Each rear wheel of a radio-controlled buggy is driven by a shaft that swings as the wheel rises. Distances run inward from the centre of the outer joint.

- Outer joint: the wheel's axle ends in a cup with a 9 mm bore and a fixed 2 mm cross pin. The pin runs through a loose steel barrel, 4.9 mm in diameter and 6.6 mm long, which this part must carry square to its own axis. The shaft swings up to 20° about the barrel.
- Inner joint, 86 mm away: a cup with a 6.6 mm bore and two slots 2.1 mm wide. A 2 mm hardened dowel, 10 mm long, has to be held fast in this part and run in the slots, square to the barrel's axis.
- Torque: 1 N m, when the clutch slips.
- Exposed to grit and water.
- 40,000 a year.

A torque of 1 N m in a 3.2 mm shank gives 16 × 1,000 / (π × 3.2³) = 155 MPa, modest for hardened 42CrMo4. Hardening is there for the joints, which rub in grit.

Each end is a ball that centres itself in its cup: 8.6 mm in the 9 mm bore and 6.4 mm in the 6.6 mm one. Cones at 45° blend them into the shank.

The outer ball has a 5 mm cross hole for the barrel. A slot 2.5 mm wide, cut 3 mm past the ball's centre, lets the cross pin swing by about 30°, enough for the 20° asked. The inner ball's hole for the 2 mm dowel is finished to 1.995 to 2.000 mm after hardening. A dowel ground to 2.002 to 2.008 mm then has 0.002 to 0.013 mm of interference to hold it, which stretches the hole's wall by about 0.45% at most. A 1.97 mm hole would be too tight: 0.03 mm of interference stretches the wall by about 1%, hardened steel yields at about 0.6%, and the ball may crack as the dowel goes in.

Only 0.7 mm of metal is left between the barrel's hole and the ball's flat end. That head, not the shank, is what a torque test has to prove.

The shaft is turned from bar, drilled, slotted and hardened. Then the dowel's hole is honed to size and the dowel pressed in.

The model, in CadQuery:

```python
"""Driveshaft. The forked ball lies at the origin, the pinned ball down the z axis."""

import math
import cadquery as cq

PIN_PRESS = 1.9975  # honed to 1.995 to 2.000 after hardening
DRIVESHAFT_L = 86
JOINT_BALL = 8.6
BARREL_D = 5
SLOT = 2.1

SHANK_D, FORK_DEPTH, INNER_BALL, BALL_ENDS = 3.2, 3, 6.4, (2.5, 3.2)


def ball_end(d, flat):
    """(radius, height over its centre) of a ball's flat end, its equator, and both ends of the 45 degree cone that blends it into the shank."""
    r = d / 2
    blend = r * math.cos(math.radians(45))
    return [(math.sqrt(r * r - flat * flat), flat), (r, 0), (blend, -blend), (SHANK_D / 2, SHANK_D / 2 - 2 * blend)]


PINNED_END = [(r, -DRIVESHAFT_L - z) for r, z in ball_end(INNER_BALL, BALL_ENDS[0])]
FORKED_END = ball_end(JOINT_BALL, BALL_ENDS[1])

shaft = (
    cq.Workplane("XZ")
    .moveTo(*FORKED_END[0])
    .threePointArc(FORKED_END[1], FORKED_END[2])
    .lineTo(*FORKED_END[3])
    .lineTo(*PINNED_END[3])
    .lineTo(*PINNED_END[2])
    .threePointArc(PINNED_END[1], PINNED_END[0])
    .lineTo(0, PINNED_END[0][1])
    .lineTo(0, FORKED_END[0][1])
    .close()
    .revolve(360, (0, 0, 0), (0, 1, 0))
)

slot = cq.Workplane("XY").box(10, SLOT + 0.4, 10).translate((0, 0, 5 - FORK_DEPTH))
barrel_hole = cq.Workplane("XZ").circle(BARREL_D / 2).extrude(5, both=True)
pin_hole = cq.Workplane("YZ", origin=(0, 0, -DRIVESHAFT_L)).circle(PIN_PRESS / 2).extrude(4, both=True)

result = shaft.cut(slot).cut(barrel_hole).cut(pin_hole)
```
